- Joins the two side plates of an artificial shin to the tube that goes down to the foot.
- Datum: where the tube's axis crosses the line between two M8 cross bolts. The bolts lie 23 mm in front of it and 23 mm behind.
- The plates' inner pads are 52 mm apart. Round each bolt a spigot 11.44 mm across stands 2.5 mm proud of the pad.
- The tube comes from below: 29.97 mm outside, 2 mm wall. It must never turn or pull out; length and toe-out are set at its other end.
- Fore-and-aft moment: up to 450 N m in a hard landing.
- Above it, an air shock needs the space from 14 mm up.
- Used in sweat and snow. 150 a year, assembled with a small press.

A slit clamp would let the fitter turn the tube here, but that is done at the other end, and a slit would weaken the block between the bolts. I keep it solid: milled from 7075-T6, 52 mm wide, so the bolts clamp the plates on metal.

The tube is pressed into a 29.92 mm bore, 23 mm deep, against a lip of 24 mm bore. With 450 N m the pressure at the bore's ends is 6M / (d L²), about 170 MPa, which the alloy takes. A collar 37 mm across and 3 mm high gains part of that depth below the block. A 5 mm cross hole, 2 mm below the datum, takes a spring pin that locks the tube; the plates' pads keep the pin in.

The bolt holes are bored 11.5 mm right through, so the same bore takes the spigots at both ends. They locate the plates and share the couple, 450 / 0.046 = 9.8 kN. The top ends at 11 mm, below the shock.

The model, in OpenSCAD:

```openscad
// Bottom block. The origin lies on the tube's axis, 259 mm above the datum; z points up and the front is toward -x.

$fn = 96;
eps = 0.01;

LEAD = 0.4;  // lead-in of the bores, and chamfer round the block's side faces
PYLON_D = 30;
PLATE_FOOT = -271;
PAD_Y = 26;  // the pad bears on the bottom block
SPIGOT_D = 11.5;
BOLTS = [[-23, -259], [23, -259]];
BOTTOM_OUTLINE = [[-24, -263, 8], [24.5, -269.5, 1.5], [30.5, -263.5, 1.5], [30.5, -255.5, 1.5], [24.5, -249.5, 1.5], [-24, -256, 8]];
BOTTOM_TOP = -248;
COLLAR_D = 37;
COLLAR_H = 3;
PYLON_SEAT = -251;
PYLON_LIP = 24;
PYLON_BORE = PYLON_D - 0.08;
PYLON_PIN = [0, -261];
PYLON_PIN_D = 5;

SIDES = [-1, 1];
collar = PLATE_FOOT - COLLAR_H;

// The face inside a string of circles and their tangents.
module outline(circles, inset = 0) {
    hull()
        for (c = circles)
            translate([c[0], c[1]]) circle(c[2] - inset);
}

// A flat-bottomed bore with its lead-in, down from z = 0.
module seat(d, depth, lead = LEAD) {
    rotate_extrude()
        polygon([
            [0, -depth], [d / 2, -depth], [d / 2, -lead],
            [d / 2 + lead, 0], [d / 2 + lead, eps], [0, eps]
        ]);
}

// Places at y on both sides, whose z axes point away from the leg's middle.
module on_both(spots, y) {
    for (spot = spots, side = SIDES)
        translate([spot[0], side * y, spot[1]])
            rotate([-side * 90, 0, 0])
                children();
}

// A side outline from -half to half, with the outer edges of both side faces chamfered.
module slab(circles, half, size) {
    rotate([90, 0, 0])
        hull() {
            linear_extrude(2 * (half - size), center = true) outline(circles);
            linear_extrude(2 * half, center = true) outline(circles, size);
        }
}

difference() {
    union() {
        slab(BOTTOM_OUTLINE, PAD_Y, LEAD);
        translate([0, 0, collar]) cylinder(d = COLLAR_D, h = COLLAR_H + 1);
    }
    translate([0, 0, collar]) rotate([180, 0, 0]) seat(PYLON_BORE, PYLON_SEAT - collar);
    translate([0, 0, collar - eps]) cylinder(d = PYLON_LIP, h = BOTTOM_TOP - collar + 2 * eps);
    on_both(BOLTS, PAD_Y) seat(SPIGOT_D, PAD_Y + eps);
    on_both([PYLON_PIN], PAD_Y) seat(PYLON_PIN_D, PAD_Y + eps);
}
```
